- A foot on which a 1.7 kg pneumatic unit stands on the bench while it is being set. Four share the weight, about 4 N each.
- It goes into an M3 thread in the underside of an end plate. The thread runs right through the plate's 15 mm height, and its axis is 4 mm from the nearest edges.
- A moving slide body passes 1.5 mm above the plate's underside. It must have at least 5 mm of air over the bench.
- Nothing may stand out past the plate's edges.
- It is fitted and removed with a common spanner.
- Dry workshop, handled often.
- 800 a year.

The body needs 5 mm of air and has 1.5 mm already, so the foot must be at least 3.5 mm high. I make it 6 mm, which gives 7.5 mm.

It is turned from 5.5 mm hexagon bar, so the spanner flats come with the stock and need no milling. The hexagon is 1.5 mm high and 6.4 mm across its corners, inside the 8 mm that the plate's edges allow. Below it a cone runs from 5 mm to a flat 3 mm tip.

The M3 shank is 6 mm long. Its first 1.5 mm is relieved to 2.3 mm, so the thread has somewhere to run out and the hexagon seats flat on the plate. Stainless 303 cuts freely and stays clean without plating. At 4 N a foot, strength decides nothing.

The part in build123d (millimetres):

```python
"""Cone stud."""

from build123d import *

STUD_H, STUD_AF, STUD_HEX, STUD_BASE, STUD_TIP = 6, 5.5, 1.5, 5, 3
STUD_THREAD, STUD_NECK, STUD_NECK_L = 6, 2.3, 1.5  # its M3 thread, and the relief
LOW = (Align.CENTER, Align.CENTER, Align.MIN)


def ring_groove(z, width, inner, outer):
    """A turned groove about Z, between two diameters, with its middle at z."""
    with BuildSketch(Plane.XZ) as section:
        with Locations(((inner + outer) / 4, z)):
            Rectangle((outer - inner) / 2, width)
    revolve(section.sketch, Axis.Z, mode=Mode.SUBTRACT)


with BuildPart() as stud:
    with BuildSketch():
        RegularPolygon(STUD_AF / 2, 6, major_radius=False)
    extrude(amount=-STUD_HEX)
    with Locations((0, 0, -STUD_H)):
        Cone(STUD_TIP / 2, STUD_BASE / 2, STUD_H - STUD_HEX, align=LOW)
    Cylinder(3 / 2, STUD_THREAD, align=LOW)
    chamfer(stud.faces().sort_by(Axis.Z)[-1].edges(), 0.4)
    ring_groove(STUD_NECK_L / 2, STUD_NECK_L, STUD_NECK, 4)

result = stud.part
```
